Please seal the hinged cover of a robot vacuum's dust bin. The bin runs below room pressure, by up to 700 Pa, and any leak here bypasses the mouth.

Measure from the bin's nominal rim, a rectangle of 89.5 x 110 mm with 5 mm corners. The bin's upper edge is flat from 1.8 mm inside that line to 0.2 mm outside it. The cover's flat underside stops 1 mm above that edge. A lip under the cover, along the front and most of the sides, has its outer face 2.5 mm inside the line. The cover's own edge is 0.7 mm outside it.

The seal stays on the cover when the owner opens it, perhaps daily, and one light latch has to close it. Dry dust, no water. 100,000 a year.

One light latch can't squeeze a solid rubber seal all round, so I choose soft foam. It is 1.5 mm thick and fills the 1 mm gap with a third of its height squeezed out, which leaves some reserve where the cover bows.

The frame is 2.7 mm wide, from 2.4 mm inside the nominal line to 0.3 mm outside it. That covers the whole 2 mm flat of the bin's edge, with 0.6 mm over on the inside and 0.1 mm on the outside. The inner edge passes the cover's lip with 0.1 mm to spare, so the lip guides the frame into place while it is glued to the cover. The outer edge stays 0.4 mm behind the cover's own.

It is a flat ring of constant thickness, about 90 x 111 mm outside. A steel-rule die cuts it from sheet in one stroke, without a joint that could leak.

CAD program (build123d, mm):

```python
"""Cover gasket, before it is squeezed. X points to the bin's front and Z up to the cover.
The origin lies 20.5 behind the front edge of the bin's nominal rim, midway across, on the face that meets the bin."""

from build123d import *

THIN = 1.8
DRAFT = 0.6
BIN_FRONT = 20.5
BIN_REAR = -69
BIN_Y = 55


def outline(points):
    """A polygon; a corner with a third number is rounded to that radius."""
    corners = [p[:2] for p in points]
    if sum(a[0] * b[1] - b[0] * a[1] for a, b in zip(corners, corners[1:] + corners[:1])) < 0:
        corners.reverse()
    with BuildSketch() as sketch:
        Polygon(*corners, align=None)
        for x, y, radius in (p for p in points if len(p) == 3 and p[2]):
            fillet(sketch.vertices().sort_by_distance((x, y, 0))[0], radius)
    return sketch.sketch


def oblong(x0, x1, y0, y1, r=0):
    return outline([(x0, y0, r), (x1, y0, r), (x1, y1, r), (x0, y1, r)])


def prism(sketch, z0, z1, draft=DRAFT):
    """The sketch at z0, drawn to z1 and narrowing by the draft."""
    neutral = Plane(origin=(0, 0, z0), z_dir=(0, 0, 1 if z1 > z0 else -1))
    solids = [Solid.extrude(Pos(0, 0, z0) * face, (0, 0, z1 - z0)) for face in sketch.faces()]
    if draft:
        solids = [s.draft([f for f in s.faces() if abs(f.normal_at().Z) < 0.5], neutral, draft) for s in solids]
    return Part(solids)


def pad(sketch, z0, z1, draft=DRAFT):
    add(prism(sketch, z0, z1, draft))


FILTER_GASKET_T = 1.5


def bin_rim(outside):
    return oblong(BIN_REAR - outside, BIN_FRONT + outside, -BIN_Y - outside, BIN_Y + outside, 5 + outside)


with BuildPart() as foam:
    pad(bin_rim(0.3) - bin_rim(-THIN - 0.6), 0, FILTER_GASKET_T, 0)

result = foam.part
```
